A breaker's trip magnet has a moving core that must strike a latch on the far side of a fixed core. The piece between them is wanted, 500,000 a year.

Measure from the end face of the moving core at rest, positive toward the latch. The core has a socket in that face, 1.65 mm across and 3 mm deep. A return spring, 2.3 mm outside, pushes toward the core with 1.9 N at rest and 3 N at full stroke. At rest it should end at 0.8 mm; the 2.5 mm bore that holds the rest of it begins at 2.4 mm. The way out through the fixed core is a 1.8 mm hole from 9.7 to 10.7 mm. At rest the striking end belongs at 11.7 mm. The stroke is 2.4 mm. The piece must not lead magnetic flux across the gap between the cores.

A steel rod would carry flux past the gap and weaken the pull, so this is plastic. PBT with 30% glass is stiff and takes up little water, which keeps the striking end where the latch needs it. It is moulded in a tool split along its axis.

The rod is 1.5 mm thick, with 0.15 mm of play all round in the 1.8 mm hole. It is 14.7 mm long: 3 mm in the core's socket and 11.7 mm out to the latch. Both ends have 0.3 mm radii, so they enter their holes easily.

A collar, 2.3 mm across and 0.8 mm thick, sits against the core's face. The spring bears on it and so holds rod and core together without glue or a press fit. The collar is as wide as the spring, so it enters the 2.5 mm bore freely near the end of the stroke.

The model, in FreeCAD:

```python
"""Push rod. The striking end is at z = 0 and z runs toward the moving core, whose end face, the brief's datum, lies at z = 11.7."""

import FreeCAD as App
import Part
from FreeCAD import Vector

POLE_L = 6
STROKE = 2.4
ROD_D = 1.5
ROD_L = 14.7
ROD_GRIP = 3
COLLAR = 0.8
SPRING_SEAT = -1.3
CORE_SPRING = (0.28, 2.3, 16, 13, POLE_L + STROKE - COLLAR - SPRING_SEAT)  # gives at about 95 A; about 110 A turns the latch


r, collar, face = ROD_D / 2, CORE_SPRING[1] / 2, ROD_L - ROD_GRIP

rod = Part.makeCylinder(r, ROD_L)
rod = rod.makeFillet(0.3, [e for e in rod.Edges if isinstance(e.Curve, Part.Circle)])

result = rod.fuse(Part.makeCylinder(collar, COLLAR, Vector(0, 0, face - COLLAR))).removeSplitter()
Part.show(result)
```
